Two of these carry the upright frame of a 60 kg indoor robot on its chassis plate, one on each side; 200 are needed a year. Measured along the bar from the centre of the front post, two posts of 25 mm square steel tube are welded on at 0 and 95 mm, and the 8 mm chassis plate has M8 threads 32 mm ahead of that centre and 48 mm behind it, reached from above with a key. People who push or pull the robot at screen height lift the front or the rear post with up to 250 N. A battery stands 19 mm inboard of the posts' centre line, and the wheel mounts begin 25 mm outboard of it.

The bar has to take a weld on top and screws beside it. S235 welds readily and matches the tubes, and a flat outline with two holes is laser work; the bar is powder coated with the finished frame.

It is 34 mm wide, which leaves 4.5 mm on each side of a post for the fillet weld and 2 mm to the battery. At 162 mm long it runs 14 mm past the front screw and 8.5 mm past the rear post.

The 9 mm holes give the M8 screws room for the frame's welding distortion. The rear screw sits midway between the posts, so its 13 mm head clears both.

The worst section is at the rear hole, 47 mm from the lifted post. 250 N × 47 mm on 25 mm of width and 8 mm of thickness gives 44 MPa, far below the steel's 235.

The part in build123d (millimetres):

```python
"""Foot bar. Ahead is -y, and y = 0 lies 20 behind the front post's centre: the posts stand at y = -20 and 75."""

from functools import cache
from build123d import *

ADD = Mode.ADD
CUT = Mode.SUBTRACT
CLEAR = {3: 3.4, 4: 4.5, 5: 5.5, 6: 6.6, 8: 9, 10: 11}  # ISO 273 medium
FOOT_T, FOOT_W, FOOT_Y, FOOT_HOLES = 8, 34, (-66, 96), (-52, 28)


def rod(d, z0, z1, places=((0, 0, 0),), mode=ADD):
    with Locations(*places), Locations((0, 0, (z0 + z1) / 2)):
        Cylinder(d / 2, abs(z1 - z0), mode=mode)


def bore(d, z0, z1, places=((0, 0, 0),)):
    rod(d, z0, z1, places, CUT)


@cache
def make_foot_bar():
    with BuildPart() as bar:
        with BuildSketch():
            with Locations((0, sum(FOOT_Y) / 2)):
                RectangleRounded(FOOT_W, FOOT_Y[1] - FOOT_Y[0], 4)
        extrude(amount=FOOT_T)
        bore(CLEAR[8], 0, FOOT_T, [(0, y) for y in FOOT_HOLES])
    return bar.part


result = make_foot_bar()
```
